Please design the impeller for the robot's pump. It must lift 100 L/min of pool water against 3.5 kPa at 3,550 rpm, turning anticlockwise seen from above, for about 33 mN·m; the motor can peak at 120. Datum: the top end of the shaft, z up. The shaft is 4 mm across with a flat that leaves 3.5 mm, from z −12 to the end, where there is an M2 thread 8 mm deep. An M2 × 8 screw with a 4 mm head, 1.6 mm high, is stocked for it. A seal boss below ends at z −13. The pump's barrel has a bore of 47.6 mm where the blades run, around z −4. Water is chlorinated, up to 40 °C, with fine sand. Two per robot, 60,000 a year.

High flow at low pressure calls for an axial wheel. At 46 mm across it leaves 0.8 mm to the barrel. A pitch of 20 mm would give 20 × 59 rev/s × 1,590 mm² = 113 L/min, but only against no pressure. At 100 L/min the water meets the tips at 7.0°, and such blades would stand at 7.9°. That 0.9° gives a thin flat blade a lift coefficient of 2π × 0.0155 = 0.097. With blades over 0.67 of the circle, the tips would raise ½ × 1,000 kg/m³ × (8.6 m/s)² × 0.67 × 0.097 = 2.4 kPa, and the whole ring about 1.7 kPa, half of the 3.5 asked.

The pitch is therefore 24 mm. The blades stand at 9.4° at the tips, 2.4° steeper than the water, for a lift coefficient of 2π × 0.0426 = 0.268. The tips then raise 6.6 kPa and the whole ring about 4.6 kPa, which leaves a quarter for losses at the gap. At 100 L/min that takes 7.7 W, or 21 of the 33 mN·m, and leaves 12 for the blades' drag. A trial wheel in the barrel must confirm both.

Glass-filled PP is stiff and takes up hardly any water, so the gap stays. Four left-handed blades each sweep 60°, which leaves 30° of clear space between them seen from above. The mould can therefore open straight along the shaft, its parting climbing each blade and falling to the next. The blades taper from 2.2 mm at the root to 1.2 at the tip.

The hub is 9.6 mm across and has the shaft's flat in its bore, so the screw carries no torque. A 2 mm web rests on the shaft's end, which leaves the screw 6 mm of thread. Drag on the wheel tends to tighten it.

The model, in build123d:

```python
"""Impeller, z up, with the shaft's top end at z = 119. Left-handed: it lifts the water when it turns anticlockwise, seen from above, and the drag tightens its screw."""

import math
from build123d import *

def tan(degrees):
    return math.tan(math.radians(degrees))


DRAFT = 1
SHAFT, SHAFT_FLAT, SHAFT_END_Z = 4, 3.5, 119
IMPELLER, HUB, HUB_Z, HUB_WEB, HUB_TOP_Z = 46, 9.6, 108, 2, 122.5
BLADES, BLADE_PITCH, BLADE_SWEEP, BLADE_ROOT, BLADE_TIP, BLADE_Z = 4, 24, 60, 2.2, 1.2, 113  # a pitch of 20 would raise only half the pressure.


def post(d, z0, z1, draft=DRAFT, mode=Mode.ADD):
    """Add a round boss or hole from z0 to z1: d across at z0, and narrower toward z1 by its draft."""
    plane = Plane((0, 0, z0), x_dir=(1, 0, 0), z_dir=(0, 0, z1 - z0))
    high = abs(z1 - z0)
    solid = Solid.make_cone(d / 2, d / 2 - high * tan(draft), high, plane) if draft else Solid.make_cylinder(d / 2, high, plane)
    add(solid, mode=mode)


def outline(corners, inset, z):
    """The edges at height z round corners (x, y, radius), which run anticlockwise; moved inward by inset."""
    points = [Vector(x, y, z) for x, y, _ in corners]
    marks = []
    for k, point in enumerate(points):
        back, ahead = (points[k - 1] - point).normalized(), (points[(k + 1) % len(points)] - point).normalized()
        half, middle = math.radians(back.get_angle(ahead)) / 2, (back + ahead).normalized()
        convex = 1 if ahead.cross(back).Z > 0 else -1
        tip = point + middle * (convex * inset / math.sin(half))
        radius = max(corners[k][2] - convex * inset, 0.3) if corners[k][2] else 0
        run = radius / math.tan(half)
        marks.append((tip + back * run, tip + middle * (radius / math.sin(half) - radius), tip + ahead * run, radius))
    edges = []
    for k, (start, mid, end, radius) in enumerate(marks):
        edges.append(Edge.make_line(marks[k - 1][2], start))
        if radius:
            edges.append(Edge.make_three_point_arc(start, mid, end))
    return edges


def ruled(outlines):
    """A straight loft through outlines, with true planes and cones for its sides."""
    faces = [Face(Wire(outlines[0])), Face(Wire(outlines[-1]))]
    for lower, upper in zip(outlines, outlines[1:]):
        for a, b in zip(lower, upper):
            if a.geom_type == GeomType.LINE and (a % 0 - b % 0).length < 1e-9:
                faces.append(Face(Wire.make_polygon([a @ 0, a @ 1, b @ 1, b @ 0])))
            elif a.geom_type == GeomType.CIRCLE and at_level(a.arc_center - b.arc_center, 0).length < 1e-7:
                axis = Axis(a.arc_center, (a @ 0 - a.arc_center).cross(a % 0))
                faces.append(Face.revolve(Edge.make_line(a @ 0, b @ 0), math.degrees(a.length / a.radius), axis))
            else:
                faces.append(Face.make_surface_from_curves(a, b))
    return Solid(Shell(faces))


def at_level(point, z):
    return Vector(point.X, point.Y, z)


def rectangle(width, length, radius=0):
    return [(sx * width / 2, sy * length / 2, radius) for sx, sy in ((1, -1), (1, 1), (-1, 1), (-1, -1))]


def block(width, length, z0, z1, radius=0, draft=DRAFT, mode=Mode.ADD):
    """Add a rib, pad or pocket from z0 to z1: width by length at z0, and narrower toward z1 by its draft."""
    corners = rectangle(width, length, radius)
    add(ruled([outline(corners, 0, z0), outline(corners, abs(z1 - z0) * tan(draft), z1)]), mode=mode)


BLADE_RISE = BLADE_PITCH * BLADE_SWEEP / 360


def ramps(r):
    """The line round an impeller at radius r: up each blade, and down across the gap to the next."""
    turns = [(k * 360 / BLADES, sweep) for k in range(BLADES) for sweep in (-BLADE_SWEEP, 360 / BLADES - BLADE_SWEEP)]
    return [Rot(0, 0, start) * Edge.make_helix(BLADE_RISE * 360 / abs(sweep), BLADE_RISE, r, (0, 0, BLADE_Z), lefthand=sweep < 0) for start, sweep in turns]


def hub():
    """Widest along the blades' roots, and drafted from there to both ends."""
    faces = []
    for z in (HUB_Z, HUB_TOP_Z):
        arcs = [Edge.make_three_point_arc(*(at_level(line @ u, 0) * (1 - 0.6 / HUB) + (0, 0, z) for u in (0, 0.5, 1))) for line in ramps(HUB / 2)]
        faces += [Face(Wire(arcs)), *map(Face.make_surface_from_curves, arcs, ramps(HUB / 2))]
    return Solid(Shell(faces))


root, tip = HUB / 2 - 0.8, IMPELLER / 2
with BuildPart() as blade:
    with BuildSketch(Plane.XZ):
        with Locations((0, BLADE_Z)):
            Polygon((root, -BLADE_ROOT / 2), (tip, -BLADE_TIP / 2), (tip, BLADE_TIP / 2), (root, BLADE_ROOT / 2), align=None)
    sweep(path=ramps(tip)[0], is_frenet=True)
with BuildPart() as impeller:
    add(hub())
    with PolarLocations(0, BLADES):
        add(blade.part)
    with BuildPart(mode=Mode.SUBTRACT):
        post(SHAFT + 0.08, SHAFT_END_Z, HUB_Z, -0.55)
        with Locations((SHAFT_FLAT - SHAFT / 2 + 1.04, 0)):
            block(2, SHAFT, SHAFT_END_Z, HUB_Z, draft=0.55, mode=Mode.SUBTRACT)
        post(SHAFT + 1, HUB_Z, HUB_Z + 1.2, 45)
    post(2.2, SHAFT_END_Z, HUB_TOP_Z, 0, mode=Mode.SUBTRACT)
    post(4.4, SHAFT_END_Z + HUB_WEB, HUB_TOP_Z, -3, mode=Mode.SUBTRACT)

result = impeller.part
```
